This shaft joins a propeller and its motor bell to two ball bearings in a quadcopter's motor. Heights are from the motor's foot: bearings of 8 mm bore lie at 1 to 6 and 34 to 39 mm, with a loose spacer between their inner rings, which are 10.6 mm across outside; the aluminium bell cap has an 8 H7 bore from 40 to 54 mm; the propeller's 6.03 mm bore runs from 54 to 67 mm, under an M6 lock nut 8 mm high. From below, an M4 screw and washer must clamp both inner rings, and the bell must lift off by hand once that screw is out. It carries 73 N of lift and a tilting moment of about 2 N m at up to 8,000 rpm, in dust. Plan for 4,000 a year.

Two fits on nearly the same diameter decide the layout. The journal is 7.99 mm, so it slides through both bearings; the cap's seat is 8.03 mm and is pressed in. Between them a collar, 10.4 mm across and 1 mm high, stands on the upper inner ring without touching the shield, and backs the cap when the propeller nut is tightened.

The shaft ends 0.5 mm inside the lower bearing, so the washer bears on the ring and not on the shaft. The M4 thread is 9 mm deep. The step to 6 mm lies 1 mm below the propeller's seat, so the nut squeezes the hub on the cap.

In the 6 mm neck, 2 N m over 21 mm³ gives 94 MPa, even if the clamped hub takes none of it. 420 stainless is turned, hardened and ground, which holds the fits and resists wear and rust.

The part in CadQuery (millimetres):

```python
"""Shaft."""

import cadquery as cq

TAP_DRILL = {3: 2.5, 4: 3.3}
HUB_TOP = 39
BEARING_D = 8
BEARING_W = 5
Z_BEARINGS = (1, HUB_TOP - BEARING_W)
Z_CAP_FLOOR = 40
Z_SEAT = 54
CAP_FIT = 0.03
JOURNAL_D = BEARING_D - 0.01  # g5: the shaft slides through both bearings by hand
COLLAR_D = 10.4
PROP_SHAFT_D = 6
Z_SHAFT_TIP = 79.5
Z_SHAFT_END = Z_BEARINGS[0] + 0.5  # short of the washer, whatever the bearings' widths
Z_SHAFT_STEP = Z_SEAT - 1
END_THREAD = 9  # M4 for the screw that keeps the bell on


def half_section(points):
    """The face that is revolved about z: points are (radius, z)."""
    return cq.Workplane("XZ").polyline(points).close()


journal, seat = JOURNAL_D / 2, (BEARING_D + CAP_FIT) / 2
top, step = PROP_SHAFT_D / 2, Z_SHAFT_STEP
shaft = half_section([
    (0, Z_SHAFT_END + END_THREAD + 4),
    (TAP_DRILL[4] / 2, Z_SHAFT_END + END_THREAD + 3),
    (TAP_DRILL[4] / 2, Z_SHAFT_END + END_THREAD),
    (2, Z_SHAFT_END + END_THREAD),
    (2, Z_SHAFT_END),
    (journal - 0.3, Z_SHAFT_END),
    (journal, Z_SHAFT_END + 0.3),
    (journal, HUB_TOP),
    (COLLAR_D / 2, HUB_TOP),
    (COLLAR_D / 2, Z_CAP_FLOOR),
    (seat, Z_CAP_FLOOR),
    (seat, step - 0.4),
    (seat - 0.4, step),
    (top, step),
    (top, Z_SHAFT_TIP - 0.7),
    (top - 0.7, Z_SHAFT_TIP),
    (1, Z_SHAFT_TIP),
    (0, Z_SHAFT_TIP - 1.7),
]).revolve(360, (0, 0, 0), (0, 1, 0))

result = shaft
```
